Body for one function of a forklift valve, stacked between similar bodies. Positions (y along the bore, z up) are from the bore's middle, in mm.

- 6,000 a year, outdoors.
- 207 bar, but 34 in the return; 75 L/min.
- Joint faces 40 apart, clamped with 52 kN by a 9.5 rod at (0, 44.5) and 7.9 rods at (±32.5, −26).
- Passages through both faces: supply, 12 diameter, at (7.6, 20.5); return, 24 × 8, at (0, −20); idle path, 21 × 22.5, at (0, −0.75).
- One 63.1 × 3.53 O-ring per joint, at (0, 2), for return pressure only.
- Spool: 16, lapped in, ±7 travel. Control edges at y = ±2, ±28, ±32.5, ±41 and ±45.5.
- Load check: 13 guide at (−10.5, 21), closed by the next body.
- SAE J1926 ports, 7/8-14, facing up at y = ±35.
- Ends at y = ±70, each with O-ring, 22 wiper, and plate on two 1/4-20 screws 22.5 from the axis, 34° off vertical.
- Above the bore, each end has a blank site for a port relief, with a 13.5 recess, 1.5 deep, at z = 34.5.

The passages cross and turn inside a 40 mm slice, which drilling can't do, so this is a cored sand casting in grey iron. Outer faces have 1.5° of draft from a parting at mid-thickness, and 2 mm of stock where they are machined.

The bore is cored at 12 mm, then bored and honed to 16. Cast flanks can't serve as control edges, so each is cut 1.5 mm beyond its chamber as a 19.8 mm recess. Bridge and work chambers are 22 mm wide and 25 tall, which lets oil round the spool. The idle path's chambers are 21.5 mm tall for the same reason.

Both joint faces are ground, to seal pump pressure metal to metal. Only one has the ring groove, 2.7 mm deep, which squeezes the O-ring by 24%. A 1 mm deep channel leads seepage from the groove to the return slot, so the ring never holds pump pressure. Each gland steps from 22 to 20.5 to 16 mm with a lead-in at every step, so the seals go in uncut.

CAD program (CadQuery, mm):

```python
"""Narrow housing. The origin is at mid-thickness, 40 below the bore's middle; x runs along the tie rods."""

import cadquery as cq
from math import atan2, cos, degrees, hypot, radians, sin, tan

UNC_1_4 = (6.35, 1.27, 5.1)
UNF_7_8 = (22.225, 1.814, 20.5)
WORK_PORT = (UNF_7_8, 23.9, 2.7, 19.5, 22.3)  # SAE J1926-1 size -10, with 16.7 of full thread
CONE_ANGLE, LEAD_ANGLE = 15, 30
PITCH = 40
HALF, END, TOP = PITCH / 2, 70, 93
STOCK, DRAFT, PRINT = 2, 1.5, 20
PAD_Z, PAD_R = 42, 39
UPPER_ROD, UPPER_HOLE = (0, 84.5), 10.3
LOWER_RODS, LOWER_HOLE, ROD_BOSS_R = [(-32.5, 14), (32.5, 14)], 8.5, 9.5
GROOVE_OD, GROOVE_W, GROOVE_DEPTH = 70.2, 4.8, 2.7
DRAIN_W, DRAIN_DEPTH = 4, 1  # leads what seeps across a joint to the return gallery, so the O-ring holds tank pressure only
SEEP_PATH, SEEP_W, SEEP_DEPTH = [(21.5, 27.5), (26.5, 38), (25.5, 49), (21.5, 45)], 15.875, 0.5  # drained hollows keep the sealing lands narrow
PORT_Y, PORT_BOSS_R, NECK_W, NECK_DROP, RIB_W, CROWN_R = 35, 18.8, 14, 1, 17, 4
RECESS_Z, RECESS_D, RECESS_DEPTH = 74.5, 13.5, 1.5
NARROW_FACE = [(0, 4), (3, 4.5), (5, 11.5), (15, 13.5), (16, 30), (15, 49), (18.2, 62), (18.2, 79), (8.5, TOP + STOCK),
               (-8.5, TOP + STOCK), (-18.2, 79), (-18.2, 62), (-15, 49), (-16, 30), (-15, 5)]
BORE_Z = 40
BORE_D = 16
CENTRE, BRIDGE, WORK, TANK = (3.5, 10), (20, 26.5), (34, 39.5), (47, 54.5)  # cast chambers on both sides of the middle
EDGE_STOCK, EDGE_D, EDGE_W = 1.5, 19.8, 4.5  # every control edge is recessed out of its chamber's flank
CENTRE_EDGE, FEED_EDGE, TANK_EDGE = (chamber[0] - EDGE_STOCK for chamber in (CENTRE, WORK, TANK))
BRIDGE_EDGE, DRAIN_EDGE = (chamber[1] + EDGE_STOCK for chamber in (BRIDGE, WORK))
EDGE_CUTS = [CENTRE_EDGE, BRIDGE_EDGE - EDGE_W, FEED_EDGE, DRAIN_EDGE - EDGE_W, TANK_EDGE]
CHAMBER_R, CHAMBER_Z, CHAMBER_RISE = 11, 41, 3  # bridge and work chambers rise at full width, so the oil gets round the spool
CENTRE_Z, CENTRE_ROUND, CROSSOVER = (28.5, 50), 2.5, 4  # the centre path runs over and under the spool, as it carries the idling pump's whole flow
RETURN_SLOT, RETURN_Z = (24, 8), 20
RETURN_GALLERY = [(22, 15.5), (27, 21), (46, 21), (TANK[1] - 0.2, 31), (TANK[1] - 0.2, CHAMBER_Z), (TANK[0] + 0.2, CHAMBER_Z),
                  (TANK[0] + 0.2, 30.5), (42, 26), (16, 26), (12, 24.5)]
BRIDGE_X, BRIDGE_W, CHECK_ROOM, CROWN_T, LEG_TOP = -4, 16.5, 10, 5, 56
BRIDGE_SHOULDER, BRIDGE_FLOOR, CROWN_ANGLES, CROWN_END = (-18.5, 68), 54, (25, 75, 15), ((-0.5, 64), 29)
SUPPLY, SUPPLY_D, NOSE_ROOM, WALL = (7.6, 60.5), 12, 7, 4.5
CHECK = (-10.5, 61)
GUIDE_D = 13
SEAT_STOCK = 1.5
CHECK_SEAT, SEAT_X = (10, 0.5, GUIDE_D - 0.2), BRIDGE_X - SEAT_STOCK  # a seat's hole, land and spot face
CORE_PORT_D, CORE_R, BRIDGE_R, CORE_WALL = 16, 1.8, 2.3, 4
GLAND_D = 20.5
GLAND_DEPTH = 6.5
WIPER_D = 22
WIPER_T = 3
GLAND_STEPS = [(WIPER_D, 0, 0.3), (GLAND_D, WIPER_T, 0.4), (BORE_D, GLAND_DEPTH, 0.6)]  # diameter, depth of its mouth, lead-in
EAR_RADIUS = 22.5
EAR_TILT = 34
EAR_R = 6.8
EARS = [(s * EAR_RADIUS * sin(radians(EAR_TILT)), BORE_Z + s * EAR_RADIUS * cos(radians(EAR_TILT))) for s in (1, -1)]
EAR_TAP, EAR_DRILL = 13.5, 15.5


def across(y):
    """The plane square to the spools at y, with x to the right and z up."""
    return cq.Workplane("XZ", origin=(0, y, 0))


def along(x):
    """The plane square to the rods at x, with y to the right and z up."""
    return cq.Workplane("YZ", origin=(x, 0, 0))


def spool_end(side, x, z):
    """A place on the front (-1) or rear (1) face, with its normal outward."""
    return cq.Plane((x, side * END, z), (1, 0, 0), (0, side, 0))


def placed(body, plane):
    """A body drawn along z, moved to stand on a plane."""
    return body.val().moved(cq.Location(plane))


def turned(points):
    """A round body from its half section, given as (radius, place along the axis)."""
    return cq.Workplane("XZ").polyline(points).close().revolve(360, (0, 0, 0), (0, 1, 0))


def rounded(points, radius):
    return cq.Sketch().polygon([*points, points[0]]).vertices().fillet(radius).reset()


def oblong(ys, zs, radius):
    return rounded([(ys[0], zs[0]), (ys[1], zs[0]), (ys[1], zs[1]), (ys[0], zs[1])], radius)


def drilled(d, depth, point=140):
    """The room that a drill leaves, downward from z = 0."""
    return turned([(0, 0), (d / 2, 0), (d / 2, -depth), (0, -depth - d / 2 / tan(radians(point / 2)))])


def tapped(thread, length, depth, point=140):
    d, _, drill = thread
    return turned([(0, 0), (d / 2, 0), (d / 2, -length), (drill / 2, -length), (drill / 2, -depth),
                   (0, -depth - drill / 2 / tan(radians(point / 2)))])


def cone_foot(port):
    """The radius at which a port's seal cone turns into its 45 degree chamfer."""
    return port[1] / 2 - port[2] * tan(radians(CONE_ANGLE))


def port_hole(port):
    """An O-ring port, downward from its seal face."""
    (d, _, drill), mouth, cone, thread, depth = port
    foot = cone_foot(port)
    return turned([(0, 5), (mouth / 2, 5), (mouth / 2, 0), (foot, -cone), (d / 2, d / 2 - foot - cone), (d / 2, -thread),
                   (drill / 2, -thread), (drill / 2, -depth), (0, -depth)])


def led_in(d, mouth, lead, depth):
    """A bore from z = -mouth down to -depth, with a lead-in for a seal."""
    return turned([(0, -mouth), (d / 2 + lead, -mouth), (d / 2, -mouth - lead / tan(radians(LEAD_ANGLE))), (d / 2, -depth), (0, -depth)])


def seat_hole(d, land, spot_d):
    """A poppet's seat at z = 0: a spot face in the cast wall, a 45 degree land and the hole through the wall."""
    r, above = d / 2, 2 * SEAT_STOCK
    return turned([(0, above), (spot_d / 2, above), (spot_d / 2, 0), (r + land, 0), (r, -land), (r, -WALL - 1), (0, -WALL - 1)])


def joint_outline(pad_r, rib_w, rib_top, lean=0):
    """A disc with a boss for each tie rod, seen along the rods, drawn in all round by the lean of its sides."""
    height = rib_top - lean - PAD_Z
    return (
        cq.Sketch()
        .push([(0, PAD_Z)]).circle(pad_r - lean).reset()
        .push([(0, PAD_Z + height / 2)]).rect(rib_w - 2 * lean, height).reset()
        .push(LOWER_RODS).circle(ROD_BOSS_R - lean).reset()
        .clean()
        .vertices("not >Y").fillet(7 + lean).reset()
        .vertices(">Y").fillet(rib_w / 3 - lean).reset()
    )


def rod_holes():
    upper = cq.Workplane("YZ").center(*UPPER_ROD).circle(UPPER_HOLE / 2).extrude(2 * PITCH, both=True)
    lower = cq.Workplane("YZ").pushPoints(LOWER_RODS).circle(LOWER_HOLE / 2).extrude(2 * PITCH, both=True)
    return upper.union(lower)


def ring_groove(x):
    """The O-ring groove in the joint face at x, its drain, and the hollows beside the pressure passages."""
    groove = along(x).center(0, PAD_Z).circle(GROOVE_OD / 2).circle(GROOVE_OD / 2 - GROOVE_W).extrude(-GROOVE_DEPTH)
    drop = RETURN_Z - PAD_Z + (GROOVE_OD - GROOVE_W) / 2
    drain = along(x).center(0, RETURN_Z - drop / 2).rect(DRAIN_W, drop).extrude(-DRAIN_DEPTH)
    hollow = along(x).polyline(SEEP_PATH).close().offset2D(SEEP_W / 2).extrude(-SEEP_DEPTH)
    return groove.union(drain).union(hollow).union(hollow.mirror("XZ"))


def housing_face():
    """The outline of a housing without its ears, seen along its spool."""
    return (
        cq.Sketch()
        .polygon([*NARROW_FACE, NARROW_FACE[0]])
        .vertices(cq.selectors.BoxSelector((-HALF, 20, -1), (HALF, TOP, 1))).fillet(12).reset()
        .vertices(cq.selectors.BoxSelector((-HALF, 4.2, -1), (HALF, 20, 1))).fillet(2).reset()
    )


def housing_casting():
    """The outside of a housing as cast, parted at x = 0, with stock on the joint faces, the ends and the top."""
    half, end, top, rib = HALF + STOCK, END + STOCK, TOP + STOCK, RIB_W / 2
    far = half + 5
    lean = far * tan(radians(DRAFT))
    ports = [(0, -PORT_Y), (0, PORT_Y)]

    def rib_outline(r):
        return [(0, -r), (far, lean - r), (far, r - lean), (0, r), (-far, r - lean), (-far, lean - r)]

    # Port bosses, the neck between them and the rib for the upper rod
    casting = (
        cq.Workplane("XY", origin=(0, 0, PAD_Z))
        .rect(NECK_W, 2 * PORT_Y).extrude(top - PAD_Z)
        .pushPoints(ports).circle(PORT_BOSS_R).extrude(top - PAD_Z)
        .polyline(rib_outline(rib)).close().extrude(top - PAD_Z)
        .edges("|Z").edges(cq.selectors.BoxSelector((-half, 1 - PORT_Y, 0), (half, PORT_Y - 1, top))).fillet(2.5)
        .faces(">Z").edges().filter(lambda e: abs(e.Center().x) < far - 1).fillet(CROWN_R)
    )
    casting = casting.intersect(
        cq.Workplane("XZ")
        .polyline([(0, PAD_Z + 1), (half, PAD_Z + 28), (half, top + 1), (-half, top + 1), (-half, PAD_Z + 28)]).close()
        .extrude(end, both=True)
    )

    # Body round the bore, with the sites for port reliefs above it; it meets the bosses without a blend
    body = (
        cq.Workplane("XZ")
        .placeSketch(housing_face()).extrude(end, both=True)
        .pushPoints(EARS).circle(EAR_R + 0.2).extrude(end, both=True)
        .cut(cq.Workplane("XY", origin=(0, 0, PAD_Z + 20)).box(PITCH, 2 * PORT_Y - 4, TOP, centered=(True, True, False)))
    )
    casting = casting.union(body)

    # The necks stay as cast, below the faced rib and bosses
    necks = (
        cq.Workplane("XY", origin=(0, 0, TOP - NECK_DROP))
        .rect(2 * NECK_W, 2 * PORT_Y - PORT_BOSS_R).extrude(2 * STOCK)
        .polyline(rib_outline(rib + 1)).close().cutBlind(2 * STOCK)
        .pushPoints(ports).circle(PORT_BOSS_R + 0.3).cutBlind(2 * STOCK)
    )
    casting = casting.cut(necks)

    # Joint pads
    pad = (PAD_R + 1, RIB_W - 2, TOP - 1)
    pad_end = joint_outline(*pad, half * tan(radians(DRAFT)))
    pads = (
        cq.Workplane("YZ")
        .placeSketch(pad_end.moved(cq.Location((0, 0, -half))), joint_outline(*pad), pad_end.moved(cq.Location((0, 0, half))))
        .loft(ruled=True)
    )
    return casting.union(pads)


def slab(outline, thickness, radius=CORE_R):
    """A part of a core: an outline drawn out from its plane, with its edges rounded."""
    ends = cq.selectors.ParallelDirSelector(outline.plane.zDir)
    return outline.extrude(thickness).faces(ends).edges().fillet(radius)


def bridge_outline():
    """From both bridge chambers up round the load check and over the supply gallery, 4.5 or more from air, ports and upper rod."""
    inner, outer, radius = BRIDGE[0] + 0.2, BRIDGE[1] - 0.2, SUPPLY_D / 2 + CORE_WALL
    start, sweep, under = CROWN_ANGLES

    def round_supply(r, angle):
        return SUPPLY[0] + r * cos(radians(angle)), SUPPLY[1] + r * sin(radians(angle))

    roof = [round_supply(radius + CROWN_T, a) for a in (start, start + sweep / 2, start + sweep)]
    floor = [round_supply(radius, a) for a in (180, 90 + under / 2, under)]
    # Heights at which the tangents down to the legs end
    back = roof[0][1] - (outer - roof[0][0]) / tan(radians(start))
    belly = floor[2][1] - (inner - floor[2][0]) / tan(radians(under))
    # The tangent over the load check, by its length
    length, slope = roof[2][0] - CHECK[0], radians(start + sweep + 90)
    top = (roof[2][0] + length * cos(slope), roof[2][1] + length * sin(slope))
    arch = (
        cq.Workplane("XY")
        .moveTo(*roof[0]).threePointArc(roof[1], roof[2])
        .lineTo(*top).lineTo(*BRIDGE_SHOULDER)
        .lineTo(-outer, LEG_TOP).lineTo(-outer, CHAMBER_Z).lineTo(-inner, CHAMBER_Z).lineTo(-inner, BRIDGE_FLOOR)
        .lineTo(floor[0][0], BRIDGE_FLOOR).lineTo(*floor[0]).threePointArc(floor[1], floor[2])
        .lineTo(inner, belly).lineTo(inner, CHAMBER_Z).lineTo(outer, CHAMBER_Z).lineTo(outer, back)
        .close()
    )
    arc_ends = cq.selectors.BoxSelector((CHECK[0] / 2, LEG_TOP, -1), (outer, TOP, 1))
    return cq.Sketch().face(arch.val()).vertices(-arc_ends).fillet(BRIDGE_R + 0.5).reset()


def housing_cores():
    # The oil passages: the main core and the supply core
    out, port_floor = HALF + STOCK + PRINT, TOP - WORK_PORT[4]
    crossover = oblong((-CENTRE[1] - 0.5, CENTRE[1] + 0.5), (CENTRE_Z[0] - 0.5, CENTRE_Z[1] + 0.5), CENTRE_ROUND + 1)
    (crown_y, crown_z), crown_angle = CROWN_END
    crown = (
        bridge_outline()
        .push([cq.Location((crown_y, crown_z, 0), (0, 0, 1), crown_angle) * cq.Location((-END / 2, 0, 0))])
        .rect(END, END, mode="s").reset()
        .vertices(cq.selectors.BoxSelector((-HALF, 0, -1), (0, TOP, 1))).fillet(BRIDGE_R + 0.1).reset()
    )

    # Return gallery: from both tank chambers, over the lower rods, to the slot through the stack
    gallery = rounded([*RETURN_GALLERY, *[(-y, z) for y, z in RETURN_GALLERY[::-1]]], CORE_R + 0.1)
    main = slab(along(0.3 - CHAMBER_R).placeSketch(gallery), 2 * CHAMBER_R - 0.6)
    main = main.union(along(0).center(0, RETURN_Z).slot2D(*RETURN_SLOT).extrude(out, both=True))

    for side in (-1, 1):
        for start, stop in (BRIDGE, WORK):
            tall = (
                across(max(side * start, side * stop))
                .center(0, CHAMBER_Z + CHAMBER_RISE / 2)
                .slot2D(CHAMBER_RISE + 2 * CHAMBER_R, 2 * CHAMBER_R, 90)
            )
            main = main.union(slab(tall, stop - start))
        tank = across(max(side * y for y in TANK)).center(0, CHAMBER_Z).circle(CHAMBER_R)
        main = main.union(slab(tank, TANK[1] - TANK[0]))
        # The centre path comes in behind the middle land and leaves in front of it
        width = CENTRE_Z[1] - CENTRE_Z[0]
        chamber = across(max(side * y for y in CENTRE)).center(-side * HALF / 2, sum(CENTRE_Z) / 2).slot2D(HALF + width, width)
        main = main.union(slab(chamber, CENTRE[1] - CENTRE[0], CENTRE_ROUND))
        main = main.union(slab(along(side * (HALF - CROSSOVER)).placeSketch(crossover), side * (out + 1 - HALF + CROSSOVER), CENTRE_ROUND))
        # Riser from the work chamber to its port
        main = main.union(
            cq.Workplane("XY", origin=(0, side * sum(WORK) / 2, CHAMBER_Z))
            .slot2D(CORE_PORT_D + 3, WORK[1] - WORK[0] - 0.2)
            .extrude(port_floor + 5 - CHAMBER_Z)
        )

    # Bridge: shallow under the load check's guide, deep in its crown and legs
    main = main.union(slab(along(BRIDGE_X).placeSketch(bridge_outline()), CHECK_ROOM, BRIDGE_R))
    for deep in (crown, oblong((0.1 - BRIDGE[1], -0.1 - BRIDGE[0]), (CHAMBER_Z - 0.1, LEG_TOP), BRIDGE_R + 0.5)):
        main = main.union(slab(along(BRIDGE_X + 0.2).placeSketch(deep), BRIDGE_W - 0.2, BRIDGE_R))

    dy, dz = CHECK[0] - SUPPLY[0], CHECK[1] - SUPPLY[1]
    nose_room = (
        along(BRIDGE_X - WALL)
        .center(SUPPLY[0] + dy / 2, SUPPLY[1] + dz / 2)
        .slot2D(hypot(dy, dz) + SUPPLY_D + 0.4, SUPPLY_D + 0.4, degrees(atan2(dz, dy)))
    )
    supply = along(0).center(*SUPPLY).circle(SUPPLY_D / 2).extrude(out, both=True)
    return main, supply.union(slab(nose_room, -NOSE_ROOM))


part = housing_casting().intersect(cq.Workplane("XY").box(PITCH, 2 * END, TOP, centered=(True, True, False)))
for core in (*housing_cores(), rod_holes(), ring_groove(HALF)):
    part = part.cut(core)

part = part.cut(placed(seat_hole(*CHECK_SEAT), cq.Plane.named("YZ", (SEAT_X, *CHECK))))
part = part.cut(along(SEAT_X + WALL).center(*CHECK).circle(GUIDE_D / 2).extrude(PITCH))

for side in (-1, 1):
    for y in EDGE_CUTS:
        part = part.cut(across(side * (y + EDGE_W / 2)).center(0, BORE_Z).circle(EDGE_D / 2).extrude(EDGE_W / 2, both=True))
    part = part.cut(port_hole(WORK_PORT).translate((0, side * PORT_Y, TOP)))
    part = part.cut(placed(drilled(RECESS_D, RECESS_DEPTH), spool_end(side, 0, RECESS_Z)))
    for step, depth in zip(GLAND_STEPS, (WIPER_T, GLAND_DEPTH, END)):
        part = part.cut(placed(led_in(*step, depth), spool_end(side, 0, BORE_Z)))
    for x, z in EARS:
        part = part.cut(placed(tapped(UNC_1_4, EAR_TAP, EAR_DRILL), spool_end(side, x, z)))

result = part
```
